The electrical bay of a cargo drone is an octagon between two level plates. Five of its eight sides need a plain closing wall.

- The plates' inner faces are 160 mm apart. Each has a groove 3 mm deep and 2.3 mm wide, centred 494 mm from the body's axis.
- Each groove is 328.8 mm long overall, with round ends of 2.3 mm diameter.
- At both ends a corner block covers the joint with a skin 80 mm wide; the skin's inner face is 520.5 mm from the axis, measured along the corner's own direction.
- The top plate is lowered on last and must seat on the frame, not on the wall.
- Load: rotor wash of about 0.75 kPa. Rain must stay out.
- Live copper is near, so the wall should not conduct.
- 200 a year.

The wall has to close, insulate and weigh little; it carries almost nothing. I rout it from 2 mm phenolic laminate, as a plain rectangle. Spanning 160 mm under 0.75 kPa, it sees 2.4 N mm per mm of width, under 4 MPa.

The groove floors are 166 mm apart. I make the panel 165.5 mm high, so the top plate comes down on the frame with 0.5 mm to spare, and the panel still stands in both grooves. The 2 mm sheet has 0.3 mm of play in the groove, which leaves room for sealant.

The length is 326.5 mm. That keeps the square corners clear of the grooves' round ends, and the panel's ends stay just behind the corner blocks' skins, where sealant closes the gap. There are no holes, so there is nothing else to seal.

The part in FreeCAD (millimetres):

```python
"""Side panel, drawn lying flat: x runs along its length, y up the wall and z outward, from the middle of its inner face."""

import FreeCAD as App
import Part
from FreeCAD import Vector

BODY_H = 160
PANEL_T = 2
PANEL_L = 326.5
GROOVE = 3
HEADROOM = 0.5

width = BODY_H + 2 * GROOVE - HEADROOM
thickness = PANEL_T

result = Part.makeBox(PANEL_L, width, thickness, Vector(-PANEL_L / 2, -width / 2, 0))
Part.show(result)
```
